Stowage for the mains cord inside the lid of a portable instrument. The user winds the cord on by hand.

- Cord: 6.5 mm thick, wound as two layers of two turns.
- It sits on the lid's flat inner face, 1.5 mm aluminium, which is painted afterwards. No fastener may show outside.
- Room: 190 mm along the cleat. The tops of the panel's knobs come within 20 mm of the lid's inner face.
- A tug of 20 N on the cord must not bend it.
- No sharp corners, for the cord's sake.
- 3,000 a year; a blanking die pays only from about 5,000.

Two horns joined by a flat middle make one piece, which needs no aligning. The middle lies on the lid and is spot-welded to it, so nothing shows outside.

It is a strip of 1.5 mm aluminium 5052-H32, 150 mm long and 18 mm wide. The strip is laser-cut, because the number doesn't pay for a die, and both ends are stepped up on the press brake with its standard tools. It is painted with the lid.

The horns' undersides stand 14 mm above the lid, which takes two layers of cord at 13 mm. The whole is 15.5 mm high and stays under the knobs' limit. The steps are 90 mm apart and each horn reaches 30 mm beyond, while two turns side by side need 13 mm.

The horns' corners are rounded to 5 mm. Even at a horn's tip, 20 N gives 20 × 30 ÷ 6.75 = 89 MPa, below the alloy's yield.

The part in FreeCAD (millimetres):

```python
"""Cord cleat."""

import FreeCAD as App
import Part
from FreeCAD import Vector

WALL = 1.5
CLEAT_L = 150
CLEAT_SPAN = 90
CLEAT_RISE = 14
CLEAT_W = 18

end = CLEAT_L / 2
outer = CLEAT_SPAN / 2
inner = outer - WALL
top = CLEAT_RISE + WALL


def edges_along(shape, axis):
    """The edges of a shape that run parallel to an axis."""
    return [
        e
        for e in shape.Edges
        if (e.Vertexes[-1].Point - e.Vertexes[0].Point).cross(axis).Length < 1e-6
    ]


def at_bend(e):
    return abs(e.CenterOfMass.x) < outer + WALL / 2


def on_outside(e):
    """Whether an edge lies on the very top or bottom of the strap."""
    return abs(e.CenterOfMass.z - top / 2) > top / 2 - WALL / 2


# A strap with two raised feet and its middle on z = 0
points = [
    (-end, CLEAT_RISE),
    (-outer, CLEAT_RISE),
    (-outer, 0),
    (outer, 0),
    (outer, CLEAT_RISE),
    (end, CLEAT_RISE),
    (end, top),
    (inner, top),
    (inner, WALL),
    (-inner, WALL),
    (-inner, top),
    (-end, top),
]
profile = Part.makePolygon([Vector(x, -CLEAT_W / 2, z) for x, z in points + points[:1]])
cleat = Part.Face(profile).extrude(Vector(0, CLEAT_W, 0))

# Bends, inside radius WALL
along_y = edges_along(cleat, Vector(0, 1, 0))
cleat = cleat.makeFillet(WALL, [e for e in along_y if at_bend(e) and not on_outside(e)])
along_y = edges_along(cleat, Vector(0, 1, 0))
cleat = cleat.makeFillet(2 * WALL, [e for e in along_y if at_bend(e) and on_outside(e)])

# Rounded corners of the feet
along_z = edges_along(cleat, Vector(0, 0, 1))
cleat = cleat.makeFillet(5, [e for e in along_z if abs(e.CenterOfMass.x) > CLEAT_L / 2 - 1])

result = cleat
Part.show(result)
```
